- Steadies the top of an upright glass syringe in an autosampler's injection tool, and closes the hole through which the syringe is lifted out.
- Datum: syringe axis, top face of the tool's plate.
- Plate: M14 x 1 hole, tapped 9 mm deep from the top. The syringe's 11.5 mm grip has to pass through this hole once the part is off.
- Syringe's stop nut: 9 mm across, from 7 to 1 mm below the datum. The syringe leans about its foot, 100 mm below the datum.
- Plunger coupling: 9 mm across, starts 8 mm above the datum and rises 60 mm along the axis. It must never touch.
- Room: 13.5 mm radius, beyond which a coil of tube stands; 18 mm high, above which the host's socket comes down.
- Taken off and refitted by hand, often in gloves. Solvent drips.
- 600 a year.

The part has to guide the stop nut, let the coupling pass and come off by hand. A 10 mm bore leaves 0.5 mm all round the 9 mm stop nut, so the syringe's top can't lean far. But the coupling leans with it, and sits higher: when the stop nut touches the bore, the lowered coupling is 0.5 x 113.5 / 99 = 0.57 mm off the axis at the part's top, 0.07 mm more than its gap in a straight bore. So the top 7 mm of the bore is opened to 11 mm, which leaves the coupling 0.4 mm at full lean. The wider bore starts 1.5 mm below the lowered coupling.

The threaded end is 7 mm long, so it surrounds the whole head of the stop nut. A 19.5 mm shoulder seats on the plate and stops the thread.

Above the plate it stands 13.5 mm high, enough for two fingers and well below the socket. Eight shallow flutes, 0.8 mm deep, give wet gloves a hold, and the top edge is bevelled.

It is turned and threaded from 6061 bar, then fluted. Black anodising protects it from drips. The load is only a light side push, so aluminium is ample.

CAD program (FreeCAD, mm):

```python
"""Syringe cap."""

import FreeCAD as App
import Part
from FreeCAD import Vector

CAP_THREAD, CAP_PITCH, CAP_STUD = 14, 1, 7
CAP_D, CAP_H, CAP_BORE, CAP_EDGE, FLUTES, FLUTE_R, FLUTE_DEPTH = 19.5, 13.5, 10, 1.2, 8, 5, 0.8
CAP_MOUTH, CAP_MOUTH_L = 11, 7  # the bore is wider round the coupling, which leans further than the stop nut


def turned(profile):
    """Revolves a profile of (diameter, z) about z."""
    closed = [(0, profile[0][1]), *profile, (0, profile[-1][1]), (0, profile[0][1])]
    wire = Part.makePolygon([Vector(d / 2, 0, z) for d, z in closed])
    return Part.Face(wire).revolve(Vector(0, 0, 0), Vector(0, 0, 1), 360)


def stud(d, pitch, length):
    """Profile of a threaded end under a shoulder at z = 0, with its lead-in and relief."""
    root = round(d - 1.4 * pitch, 1)
    return [(root, -length), (d, -length + (d - root) / 2), (d, -2 * pitch), (root, -2 * pitch), (root, 0)]


SYRINGE_CAP = [*stud(CAP_THREAD, CAP_PITCH, CAP_STUD), (CAP_D, 0), (CAP_D, CAP_H - CAP_EDGE), (CAP_D - 3 * CAP_EDGE, CAP_H)]

cap = turned(SYRINGE_CAP)
cap = cap.cut(Part.makeCylinder(CAP_BORE / 2, CAP_STUD + CAP_H + 2, Vector(0, 0, -CAP_STUD - 1)))
cap = cap.cut(Part.makeCylinder(CAP_MOUTH / 2, CAP_MOUTH_L, Vector(0, 0, CAP_H - CAP_MOUTH_L)))

flute = Part.makeCylinder(FLUTE_R, CAP_H, Vector(CAP_D / 2 + FLUTE_R - FLUTE_DEPTH, 0, 0))
for i in range(FLUTES):
    cap = cap.cut(flute.rotated(Vector(0, 0, 0), Vector(0, 0, 1), i * 360 / FLUTES))

result = cap.removeSplitter()
Part.show(result)
```
